A pressure regulator needs a flexible wall between its outlet air, below, and its spring chamber, above. Datum: the floor of the body's Ø57 recess.

At the edge, a groove from Ø53 to Ø57 goes 1.3 mm below the datum. The bonnet closes it 1.5 mm above. The chamber below is Ø51.

In the middle, a Ø36 disc below and a Ø36 plate above clamp the diaphragm round a Ø10 hub. They are staked together with 1.1 mm between them, and air must not creep along the hub. This centre moves 2 mm down and 1.2 mm up, constantly, and should do so with little force.

Pressure is up to 0.7 MPa in use and 1.5 MPa at proof. The air may carry oil. Temperature is −5 to 60 °C. Quantity: 60,000 a year.

Oil in the air points to NBR. Rubber alone would balloon in the free ring between Ø36 and Ø51, so it is compression-moulded onto a 0.3 mm polyester fabric. The web is too short to bulge into a half circle, so its radius is more than half the 7.5 mm span. Even with the whole span as radius, 1.5 MPa at proof gives 11 N/mm, against 25 N/mm for the weave. The fabric lies on top and leaves 0.8 mm of rubber on the pressure side.

A single wave with 45° flanks, about 1.8 mm high, stands in the free ring. It unrolls as the centre moves, so the web bends more than it stretches.

The outer bead is 3.35 mm high in a 2.8 mm space, a squeeze of 16%. It is 1.55 mm wide in a 2 mm groove, which leaves the rubber room to spread. Round the hole, a band 0.25 mm proud of the underside is squeezed flat between disc and plate and seals the hub.

The model, in CadQuery:

```python
"""Diaphragm. The brief's datum, the floor of the recess, lies at Z = 22.5 (RECESS_Z)."""

from math import radians, tan
import cadquery as cq

BODY_TOP = 24
CHAMBER_R = 25.5
RECESS_R = 28.5
RECESS_Z = 22.5
BEAD_W, BEAD_Z = 2, 21.2  # groove for the diaphragm's bead
DISC_R = 18
WEB_T = 1.1
WEB_BORE = 5
FABRIC_T = 0.3
WAVE_R, WAVE_H, FABRIC_R = (DISC_R + CHAMBER_R) / 2, 2.4, RECESS_R - BEAD_W / 2
PLATE_Z = RECESS_Z + WEB_T


def lean(height, degrees=1):
    return abs(height) * tan(radians(degrees))


def outline(points):
    """A closed outline; a third number rounds that corner."""
    corners = [p[:2] for p in points]
    sketch = cq.Sketch().polygon(corners + corners[:1])
    for x, y, radius in (p for p in points if len(p) == 3):
        sketch.reset().vertices(cq.selectors.NearestToPointSelector((x, y, 0))).fillet(radius)
    return sketch.reset()


def turned(points):
    """Revolves (radius, height) points about the Z axis."""
    return cq.Workplane("XZ").placeSketch(outline(points)).revolve(360, (0, 0, 0), (0, 1, 0))


def wave(height):
    """The diaphragm's convolution with its 45 deg flanks, from the inside out, at a height over the underside."""
    z, half = RECESS_Z + height, WAVE_H + lean(height, 22.5)
    return [(WAVE_R - half, z, 1.6 - height), (WAVE_R, z + half, 1.5 + height), (WAVE_R + half, z, 1.6 - height)]


def diaphragm_shape():
    """The rubber under the fabric: a sealing band round the hole, the web, and a bead that hooks into the body's groove"""
    under = WEB_T - FABRIC_T
    inner, outer, low, high, band = RECESS_R - BEAD_W + 0.15, RECESS_R - 0.3, BEAD_Z - 0.25, BODY_TOP + 0.3, RECESS_Z - 0.25
    return turned([(WEB_BORE, band), (7.5, band), (8, RECESS_Z), *wave(0), (inner, RECESS_Z), (inner, low, 0.5), (outer, low, 0.5),
                   (outer, high, 0.5), (inner, high, 0.5), (inner, PLATE_Z), (FABRIC_R, PLATE_Z),
                   (FABRIC_R, RECESS_Z + under), *reversed(wave(under)), (WEB_BORE, RECESS_Z + under)])


result = diaphragm_shape()
```
